Eight glass buoyancy spheres ride on an underwater vehicle, each shut in a flooded plastic cover. Something soft must keep the glass off the plastic, below and above.

- Sphere: 330 mm across, 8.4 kg. In air it presses down with 82 N, in water up with 107 N.
- Below: a flat base with a 100 mm drain hole in its middle and four 40 mm drains on a 270 mm circle. All stay open.
- Above: the cover's inside is a dome of 186 mm radius, centred 210 mm above the base and cut flat at 394 mm.
- It must keep its thickness at 100 bar and let water through as the cover fills and drains.
- One shape for both places is preferred. That makes 64 a year.

Closed-cell foam would be crushed flat at 100 bar, so the pad is open-cell foam, which floods and feels no pressure difference. A flat ring is enough, and a laser cuts it from 25 mm sheet without tools.

The 100 mm hole matches the base's drain and gives the sphere a round edge to sit in. Before the foam yields, the glass dips 8 mm into the hole and clears the base by nearly 17 mm. The sphere's 82 N then sink it about 13 mm deeper into foam that takes 10 kPa at 40% compression, which leaves 12 mm between the glass and the edge of the base's drain. Foam of 4 kPa would leave only about 4 mm, so the firmer one must be ordered. The outside is 208 mm. The four side drains begin 115 mm from the centre, so they stay open.

The same ring serves on top, glued to the sphere. Its outer corner then lies 0.7 mm below the cover's dome, but foam is too soft to stay flat there. In water the lift of 107 N folds the ring over the glass, and the sphere rises by over 20 mm until the foam is squeezed between glass and dome. Some 20 mm still part the two, and the lift is spread round the cover's shoulder and not on the crown.

The glass dips only 8 mm into the lower ring, so the risen sphere would leave it free to drift away. The lower ring must therefore be glued to the sphere as well.

The part in OpenSCAD (millimetres):

```openscad
// Sphere pad. Of open-cell foam, which floods and keeps its size at depth.

$fn = 192;

DOME_DRAIN = 100;
PAD_D = 208;
PAD_T = 25;

eps = 0.01;

difference() {
    cylinder(d = PAD_D, h = PAD_T);
    translate([0, 0, -eps])
        cylinder(d = DOME_DRAIN, h = PAD_T + 2 * eps);
}
```
